The middle segment of a prosthetic finger hinges on the first segment's knuckle, 10.2 mm wide and 7.5 mm in radius, by a 4 mm barrel whose heads stand 13.3 mm apart, and flexes 90°. Taking that axis as datum (X to the tip, Z to the back, mm), it carries the tip on a 3 mm barrel at (18.5, 0), where the tip's ears stand 5.7 apart and flex 69°. A 2 mm link pulls with 980 N on a 1.5 mm pin at (7.9, −6.6), another 2 mm link arches through from (3.6, 3.8) over (7.5, 5.9) to (23.2, −5.1), and a return spring's leg ends at (8.9, −0.9), 3.5 to one side. It must be light, conduct from tip to knuckle and resist sweat; the yearly need is 60.

The link's pull settles the lug. In grade 2 titanium, chosen because it is light, bare and sweat-proof, the lug has two cheeks 1.9 mm thick, of which the pin's tapered ends leave 1.6 mm to bear: 980 / (2 × 1.6 × 1.5) = 204 MPa, against 275. Round the pin a radius of 1.9 mm leaves a net section at 112 MPa.

At the rear, two ears 1.4 mm thick lie outside the knuckle, 13.2 mm over both, so the barrel's heads close on them with a little end play. Between them a round socket clears the knuckle as it turns. Heels under the ears back up the finger's stop at full flexion.

The front narrows to a nose 5.5 mm wide that goes between the tip's ears. A 2.2 mm slot lets the arched link through the back and along the palm side, and the back closes again from 13 mm on. The spring's leg bears in a 2.2 mm hole. All of it can be milled from a block in five set-ups.

The model, in build123d:

```python
"""Middle 65."""

import functools
import math
from build123d import *

SEGMENTS = {65: (29.5, 18.5, 17), 70: (32, 19.5, 18.5), 75: (34.5, 21, 19.5)}
PLAY = 0.05
LEAD_IN = 0.3
CORNER = 0.8
PIN_B = (7.9, -6.6)
SLOT_HALF = 1.1
MIDDLE_LUG = (1.9, 3)
PIN = 1.5
EAR_R, EAR_FACE_R, EAR_Y, BELLY = 6.1, 5.4, (5.2, 6.6), 8
SOCKET_R, SOCKET_CORNER, SLOT_SHARE = 7.8, 1.85, 0.7
BRIDGE_Z = {65: 3.1, 70: 3.4, 75: 3.6}  # the underside of the back, ahead of the slot
HEEL_LENGTH, HEEL_T = 3.9, 0.8  # under each ear
LIP_RELIEF_X, LIP_RELIEF_Z, LIP_RELIEF_D = 5.5, -4.2, 2  # clears the round corner beside the knuckle
LEG_HOLE_D, LEG_HOLE_Z, LEG_HOLE_END = 2.2, -0.85, 9.4  # for the return spring's front leg
NOSE_R = 3
NOSE_Y = 2.75
TIP_EAR_R = 4.4
JOINT_GAP = 0.2
POSTS = {"PIP": (4, 3, 0.5, 10.5, 1.2, 6.65), "DIP": (3, 2, 0.4, 8, 0.9, 5)}
SPRING_PITCH = 0.46
SPRING_TURNS = 15
SPRING_LEGS = ((125, 5.5), (68, 8.6))  # where each leaves the coil, and its length


def polar(radius, angle, about=(0, 0)):
    return (about[0] + radius * math.cos(math.radians(angle)), about[1] + radius * math.sin(math.radians(angle)))


def bearing(point, about=(0, 0)):
    return math.degrees(math.atan2(point[1] - about[1], point[0] - about[0]))


def faired(rows, count, smooth=False):
    """Rows at even steps, on curves that pass through the given ones: without overshoot, or smooth like a batten."""
    steps = [math.hypot(b[0] - a[0], max(abs(v - u) for u, v in zip(a[1:], b[1:]))) for a, b in zip(rows, rows[1:])]
    rates = [[(v - u) / h for u, v in zip(a, b)] for a, b, h in zip(rows, rows[1:], steps)]
    slopes = [rates[0], *([2 * p * q / (p + q) if p * q > 0 else 0 for p, q in zip(a, b)] for a, b in zip(rates, rates[1:])), rates[-1]]
    for k in list(range(1, len(steps))) * 12 * smooth:
        g, h = steps[k - 1], steps[k]
        slopes[k] = [(h * (3 * p - m) + g * (3 * q - n)) / (2 * (g + h)) for p, q, m, n in zip(rates[k - 1], rates[k], slopes[k - 1], slopes[k + 1])]
    out = []
    for i in range(count):
        s, k = i * sum(steps) / (count - 1), 0
        while k < len(steps) - 1 and s > steps[k]:
            s, k = s - steps[k], k + 1
        t, h = s / steps[k], steps[k]
        out.append([(1 + 2 * t) * (1 - t) ** 2 * a + t * (1 - t) ** 2 * h * p + t * t * (3 - 2 * t) * b + t * t * (t - 1) * h * q
                    for a, b, p, q in zip(rows[k], rows[k + 1], slopes[k], slopes[k + 1])])
    return out


def hoop(points):
    return Wire([Edge.make_spline(points, periodic=True, parameters=list(range(len(points) + 1)))])


@functools.cache
def limb(rows, count=10):
    """A smooth solid along X through rows (x, half width, z0, z1, n); n is 2 for an ellipse and 4 for a full section."""
    def section(x, half, z0, z1, n):
        ways = [polar(1, 15 * k - 90) for k in range(24)]
        reach = [(abs(c) ** n + abs(s) ** n) ** (-1 / n) for c, s in ways]
        return hoop([(x, half * c * r, (z0 + z1) / 2 + (z1 - z0) / 2 * s * r) for (c, s), r in zip(ways, reach)])
    return Solid.make_loft([section(*row) for row in faired(rows, count)])


def both_sides(y, depth):
    """Sketch planes from which an extrusion of that depth runs outward from y, left and right."""
    return Plane.XZ.offset(y), Plane.XZ.offset(-y - depth)


def outline(points, radius=0, rounded=None):
    """A polygon whose corners are rounded: all of them, or those listed."""
    with BuildSketch(mode=Mode.PRIVATE) as sketch:
        with BuildLine():
            Polyline(*points, close=True)
        make_face()
        if radius:
            fillet([v for v in sketch.vertices() if rounded is None or any(math.dist((v.X, v.Y), points[k]) < 1e-4 for k in rounded)], radius)
    face = sketch.face()
    return face if face.normal_at().Z > 0 else -face


def bar(p, q, width):
    """A straight strip with round ends about p and q."""
    with BuildSketch(mode=Mode.PRIVATE) as sketch:
        with Locations(((p[0] + q[0]) / 2, (p[1] + q[1]) / 2)):
            SlotCenterToCenter(math.dist(p, q), width, rotation=bearing(q, p))
    return sketch.face()


def cross_hole(at, diameter, y0=-10, y1=10):
    return Solid.make_cylinder(diameter / 2, y1 - y0, Plane((at[0], y0, at[1]), z_dir=(0, 1, 0)))


def pivot_bore(at, diameter, half):
    """A bore through cheeks whose faces stand at half, with a lead-in at both ends."""
    return [cross_hole(at, diameter), *(Solid.make_cone(diameter / 2 + LEAD_IN, 0, diameter / 2 + LEAD_IN, Plane((at[0], side * half, at[1]), z_dir=(0, -side, 0))) for side in (1, -1))]


def middle_rows(size):
    b = SEGMENTS[size][1]
    return ((2, 6.5, -6, 5.4, 3.4), (5.5, 6.4, -5.8, 5.35, 3), (0.58 * b, 5.45, -4.8, 5.15, 2.6), (0.8 * b, 5.35, -4.6, 5.05, 2.7), (b + 1, 5.4, -4.5, 4.9, 2.9))


def belly_line(turn=0, x=0):
    """The middle segment's flat belly, tangent to its ears; flexed by turn, it is the face that the heels meet."""
    foot = polar(EAR_R + 0.1, BELLY - 90 - turn, (x, 0))
    return foot, polar(12, BELLY - turn, foot)


def lug(pin, root, radius, half):
    with BuildPart(mode=Mode.PRIVATE) as part:
        with BuildSketch(Plane.XZ):
            add(bar(pin, root, 2 * radius))
        extrude(amount=half, both=True)
    return part.part


@functools.cache
def make_middle(size):
    """Middle segment: ears outside the knuckle, a nose inside the tip, and a slot for the second link."""
    b = SEGMENTS[size][1]
    foot, far = belly_line()
    recess = TIP_EAR_R + JOINT_GAP
    with BuildPart() as middle:
        add(limb(middle_rows(size)))
        with BuildSketch(Plane.XZ):
            add(outline([foot, far, (far[0], -10), (foot[0], -10)]))
        extrude(amount=10, both=True, mode=Mode.SUBTRACT)
        with BuildSketch():
            add(outline([(0, -EAR_Y[1]), (-EAR_FACE_R, -EAR_Y[1]), (-EAR_R, -EAR_Y[0] - 0.7), (-EAR_R, EAR_Y[0] + 0.7), (-EAR_FACE_R, EAR_Y[1]), (0, EAR_Y[1])], 1, (2, 3)))
        revolve(axis=Axis.Y)
        add(lug(PIN_B, (PIN_B[0] + 2.8, -2.5), *MIDDLE_LUG))
        with BuildSketch():  # socket for the knuckle
            add(outline([(0, -EAR_Y[0]), (SOCKET_R - 0.5, -EAR_Y[0]), (SOCKET_R, -1.5), (SOCKET_R, 1.5), (SOCKET_R - 0.5, EAR_Y[0]), (0, EAR_Y[0])], SOCKET_CORNER, (1, 2, 3, 4)))
            Rectangle(EAR_R + PLAY, 2 * EAR_Y[0], align=(Align.MIN, Align.CENTER))
        revolve(axis=Axis.Y, mode=Mode.SUBTRACT)
        with BuildSketch(*both_sides(EAR_Y[0], HEEL_T)):
            heel = polar(HEEL_LENGTH, BELLY, foot)
            add(outline([(0, 0), polar(0.3, BELLY + 110, foot), polar(0.9, BELLY, foot), heel, polar(4.5, BELLY + 45, heel)], 1, (3,)))
        extrude(amount=HEEL_T)
        with BuildSketch(*both_sides(NOSE_Y, 4)):  # room for the tip's ears
            with Locations((b, 0)):
                Circle(recess)
            add(outline([(b - JOINT_GAP, 0), (b - JOINT_GAP, 8), (b + 6, 8), (b + 6, 0)]))
        extrude(amount=4, mode=Mode.SUBTRACT)
        with BuildSketch(Plane.XZ):  # the shoulder behind the tip, and room for the flexed tip
            add(outline([(b - JOINT_GAP, 8), (b + 6, 8), (b + 6, -8), (b - 3.6, -8), (b - 4.5, -1), (b - JOINT_GAP, -1)]))
        extrude(amount=10, both=True, mode=Mode.SUBTRACT)
        add(cross_hole((b, 0), 2 * NOSE_R, -NOSE_Y, NOSE_Y))
        with BuildSketch(Plane.XY):  # slot for the second link, through the back and all along the palm side
            RectangleRounded(2 * SLOT_SHARE * b, 2 * SLOT_HALF, CORNER)
        extrude(amount=10, both=True, mode=Mode.SUBTRACT)
        with BuildSketch(Plane.XZ):
            add(outline([(7, BRIDGE_Z[size]), (SLOT_SHARE * b + CORNER, BRIDGE_Z[size]), (b - 2.3, -0.3), (b + 5, -0.3), (b + 5, -10), (7, -10)]))
        extrude(amount=SLOT_HALF, both=True, mode=Mode.SUBTRACT)
        with BuildSketch(Plane.XY.offset(LIP_RELIEF_Z)):
            with GridLocations(0, 2 * EAR_Y[0] - LIP_RELIEF_D, 1, 2):
                SlotCenterToCenter(2 * LIP_RELIEF_X, LIP_RELIEF_D)
        extrude(amount=-4, mode=Mode.SUBTRACT)
        with BuildSketch(Plane.YZ):  # the return spring's front leg bears on this hole's upper edge
            with Locations((spring_wrap()[1], LEG_HOLE_Z)):
                Circle(LEG_HOLE_D / 2)
        extrude(amount=LEG_HOLE_END, mode=Mode.SUBTRACT)
        add([*pivot_bore((0, 0), POSTS["PIP"][0], EAR_Y[1]), *pivot_bore((b, 0), POSTS["DIP"][0], NOSE_Y), cross_hole(PIN_B, PIN)], mode=Mode.SUBTRACT)
    return middle.part


def spring_wrap():
    """Degrees of coil between the legs, and half the coil's length."""
    wrap = 360 * SPRING_TURNS + SPRING_LEGS[0][0] - SPRING_LEGS[1][0]
    return wrap, wrap / 720 * SPRING_PITCH


result = make_middle(65)
```
